This case holds the oil and the spur gears that drive a robot's elbow crank; 200 are needed a year. Measure from the shoulder axis (x rearward, y up) and from the turret's flat cheek. The reducer's 202 mm pilot, with an O-ring, stands 18 mm out of the cheek. Twelve M10 screws, on a 316 mm circle from 15°, and a 10 mm dowel at (82.5, 142.9) come through it. A 10.4 kg motor hangs on the cheek side at (158, −268), with a 110 mm pilot, four M8 screws on a 92 mm square and a 60 mm pinion. A 220 mm idler turns on a 30 mm pin at (35.1, −212.1) and meets a 220 mm wheel on the shoulder axis. The gears and their fasteners lie 22 to 73 mm out, and a cover with the shaft's outer bearing seats at 112 mm. Tooth force peaks at 160 N.

The case must keep three gear centres true and stay oil-tight; 160 N of tooth force hardly loads it. I choose ductile iron because it grows with the steel gears. Aluminium would open the 215 mm wheel distance by about 0.1 mm over 40 K.

A sand casting suits the shape, a round drum with a lobe reaching down to the motor. The walls are 14 mm at the rim and thicken toward the floor with the draft. The drum's bore leaves 4 mm round the large wheel.

The 16 mm floor takes the reducer's pilot, the motor's recess with its O-ring groove, and the M8 threads. A boss rises 6 mm from it to the gear plane. Boss and floor give the idler's pin a seat 10 mm deep, so the seat and not the M12 screw takes the side load. Eleven M6 threads and two dowels place the cover. An M14 port lets air out during filling.

Some screw holes open into the oil: the four M8 threads, and the M10 holes at 255°, 285° and 315°, whose 19.9 mm drillings break through the 16 mm floor. The idler's M12 thread runs through to the cheek. These eight screws must go in with thread sealant, or the case leaks.

The part in CadQuery (millimetres):

```python
"""Right gear case. The origin lies on the shoulder axis in the robot's middle plane; z points outward, and the turret's cheek is at z = 200."""

from math import acos, atan2, cos, degrees, hypot, radians, sin, tan
import cadquery as cq


def polar(radius, angle, centre=(0, 0)):
    return centre[0] + radius * cos(radians(angle)), centre[1] + radius * sin(radians(angle))


def circle_of(radius, count, first=0.0):
    return [polar(radius, first + k * 360 / count) for k in range(count)]


def four(x, y):
    return [(x, y), (-x, y), (-x, -y), (x, -y)]


DRAFT = 1.1
STOCK = 3  # on the machined faces of castings
LEAD = 0.5  # lead-in chamfer
GASKET = 1
PITCH = {6: 1, 8: 1.25, 10: 1.5, 12: 1.75}
BEARING_BORE = 30  # 6206
GROOVE = (4.1, 2.3)  # wide and deep, for an O-ring of 3 on a face
MODULE = 2.5
PINION_TEETH = 22
WHEEL_TEETH = 86
PINION_SPAN, WHEEL_SPAN = MODULE * (PINION_TEETH + WHEEL_TEETH) / 2, MODULE * WHEEL_TEETH
MOTOR_PILOT = 110
MOTOR_COLLAR = 22
MOTOR_SPIGOT, MOTOR_O_RING = 3.5, (80, 3)
SIDE_MOTOR = (158, -268)  # behind and below the shoulder
MOTOR_SPAN = hypot(*SIDE_MOTOR)
IDLER = polar(WHEEL_SPAN, degrees(atan2(SIDE_MOTOR[1], SIDE_MOTOR[0]) - acos((WHEEL_SPAN**2 + MOTOR_SPAN**2 - PINION_SPAN**2) / (2 * WHEEL_SPAN * MOTOR_SPAN))))
MOTOR_SPOTS = [(SIDE_MOTOR[0] + x, SIDE_MOTOR[1] + y) for x, y in four(46, 46)]
TURRET_HALF = 200
RING_RADIUS, CHEEK_INSIDE = 183, 168
SMALL_PLUG, PLUG_PITCH = (14, 10), 1.5  # thread, long; its taper is left off
REDUCER_PILOT = 202
DRUM_RADIUS, CASE_WALL = 128, 14
FLOOR, RING, CONE, RIM = 216, 222, 252, 312  # floor, ring, top of its cone, rim
LOBE = [(-91, -40), (-91, -186, 20), (-108, -206, 20), (-108, -356, 45), (150, -372, 60), (250, -338, 22), (250, -196, 24), (162, -192, 12), (124, 0)]
LOBE_BEVEL = [(-108, -150, 200), (-108, -340, 258), (-20, -372, 200)]
GEAR_PLANE = TURRET_HALF + MOTOR_COLLAR
CASE_SPOTS, CASE_DOWELS = circle_of(158, 12, 15), [polar(165, 60)]
COVER_SPOTS = [polar(DRUM_RADIUS - 7, a) for a in (20, 85, 150, 212)] + [(-101, -225), (-89, -339), (40, -358), (160, -360), (243, -290), (200, -201), (135.5, -100)]
COVER_DOWELS = [(-84, -140), (243, -240)]
CASE_VENT = (88, RING_RADIUS - 5, 223)  # opened while the case is filled: degrees ahead of the bottom, radius, level
IDLER_SEAT = 212


def bore(across, start, end, spots):
    """Cylinders between two levels, one at each spot."""
    return cq.Workplane("XY", origin=(0, 0, start)).pushPoints(spots).circle(across / 2).extrude(end - start)


def lead_in(across, spot, size=LEAD):
    """Chamfers the mouth of a bore in the turret's face."""
    return cq.Solid.makeCone(
        across / 2 + 3 * size, across / 2 - size, 4 * size,
        pnt=cq.Vector(*spot, TURRET_HALF - 2 * size), dir=cq.Vector(0, 0, 1),
    )


def outline(corners):
    """A polygon of (x, y) or (x, y, radius)."""
    points = [c[:2] for c in corners]
    sketch = cq.Sketch().polygon(points + points[:1])
    for x, y, radius in (c for c in corners if len(c) > 2):
        sketch = sketch.reset().vertices(cq.selectors.NearestToPointSelector((x, y, 0))).fillet(radius)
    return sketch.reset()


def tap_drill(size):
    return round(size - PITCH[size] + 0.01, 1)


def thread_depth(size, length, grip):
    return round(length - grip + 1.6 * PITCH[size], 1)


def tapped(size, depth, spots, face, way):
    """Tapped holes from a face, up or down; they are drilled three pitches deeper."""
    drilled = bore(tap_drill(size), face, face + way * (depth + 3 * PITCH[size]), spots)
    return drilled.union(bore(size, face, face + way * depth, spots))


def dowelled(size, spots, face, way):
    """Tight holes for dowels."""
    drilled = bore(size - 0.2, face, face + way * (size + 2), spots)
    return drilled.union(bore(size - 0.02, face, face + way * (size + 0.5), spots))


def below_bevel(inward=0):
    """All that lies outside the lobe's bevel."""
    a, b, c = (cq.Vector(*p) for p in LOBE_BEVEL)
    plane = cq.Plane(a, c - a, (b - a).cross(c - a))
    return cq.Workplane(plane).workplane(offset=inward).rect(2000, 2000).extrude(-1000)


# where the lobe meets the drum
nearest = cq.selectors.NearestToPointSelector
case_outline = (
    outline(LOBE)
    .circle(DRUM_RADIUS)
    .clean()
    .reset()
    .vertices(nearest((-91, -90, 0)) + nearest((127, -15.5, 0)))
    .fillet(16)
    .reset()
    .faces()
    .val()
)

start, end = TURRET_HALF - STOCK, RIM + STOCK
drum = (
    cq.Workplane("XZ")
    .placeSketch(outline([(0, start), (RING_RADIUS, start), (RING_RADIUS - 1, RING + 6, 10), (DRUM_RADIUS + 12, CONE, 14), (DRUM_RADIUS - 4, CONE + 16), (0, CONE + 16)]))
    .revolve(360, (0, 0, 0), (0, 1, 0))
)
rib = (
    cq.Workplane("XZ", origin=(0, 10, 0))
    .placeSketch(outline([(-DRUM_RADIUS + 4, CONE - 14), (-DRUM_RADIUS + 4, RIM - 12), (-DRUM_RADIUS - 14, CONE + 14, 10), (-DRUM_RADIUS - 26, CONE - 14)]))
    .extrude(5, both=True)
)
case_skin = (
    cq.Workplane(obj=case_outline)
    .wires()
    .toPending()
    .offset2D((RIM - start) * tan(radians(DRAFT)))
    .extrude(end - start, taper=DRAFT)
    .translate((0, 0, start))
    .cut(below_bevel())
    .union(drum)
    .union(rib)
)

case_room = (
    cq.Workplane(obj=case_outline)
    .wires()
    .toPending()
    .offset2D(-CASE_WALL)
    .extrude(RIM + 12 - FLOOR)
    .translate((0, 0, FLOOR))
    .cut(below_bevel(12))
    .cut(bore(BEARING_BORE + 9, FLOOR - 1, GEAR_PLANE + STOCK, [IDLER]))
    .union(bore(REDUCER_PILOT - 2 * STOCK, TURRET_HALF - 12, FLOOR + 1, [(0, 0)]))
    .union(bore(70, TURRET_HALF - 12, FLOOR + 1, [SIDE_MOTOR]))
)

# a tapped port whose drilling goes on into the block
ahead, radius, level = CASE_VENT
vent = (
    cq.Workplane("YZ", origin=(radius - 66, 0, level))
    .circle((SMALL_PLUG[0] - PLUG_PITCH) / 2)
    .extrude(66 + 8)
    .union(
        cq.Workplane("YZ", origin=(radius + 8 - SMALL_PLUG[1] - 11, 0, level))
        .circle(SMALL_PLUG[0] / 2)
        .extrude(SMALL_PLUG[1] + 11 + 0.5)
    )
    .rotate((0, 0, 0), (0, 0, 1), 270 - ahead)
)

case = (
    case_skin.cut(case_room)
    .intersect(cq.Workplane("XY", origin=(0, -100, TURRET_HALF)).rect(600, 600).extrude(RIM - TURRET_HALF))
    .cut(bore(REDUCER_PILOT, TURRET_HALF, FLOOR + 1, [(0, 0)]))
    .cut(lead_in(REDUCER_PILOT, (0, 0)))
    # the recess for a main motor's spigot, whose end presses on an O-ring
    .cut(bore(MOTOR_PILOT, TURRET_HALF, TURRET_HALF + MOTOR_SPIGOT + 0.5, [SIDE_MOTOR]))
    .cut(bore(MOTOR_O_RING[0] + 2 * MOTOR_O_RING[1], TURRET_HALF, TURRET_HALF + MOTOR_SPIGOT + GROOVE[1], [SIDE_MOTOR]))
    .cut(lead_in(MOTOR_PILOT, SIDE_MOTOR))
    .cut(bore(8, TURRET_HALF - 0.5, TURRET_HALF + 17, MOTOR_SPOTS))
    .cut(bore(BEARING_BORE + 14, GEAR_PLANE, GEAR_PLANE + 9, [IDLER]))
    .cut(bore(BEARING_BORE, IDLER_SEAT, GEAR_PLANE, [IDLER]))
    .cut(bore(12, IDLER_SEAT - 13, IDLER_SEAT + 0.5, [IDLER]))
    .cut(tapped(10, thread_depth(10, 40, TURRET_HALF - CHEEK_INSIDE - 5), CASE_SPOTS, TURRET_HALF, 1))
    .cut(dowelled(10, CASE_DOWELS, TURRET_HALF, 1))
    .cut(tapped(6, thread_depth(6, 25, 13 + GASKET), COVER_SPOTS, RIM, -1))
    .cut(dowelled(6, COVER_DOWELS, RIM, -1))
    .cut(vent)
)

result = case
```
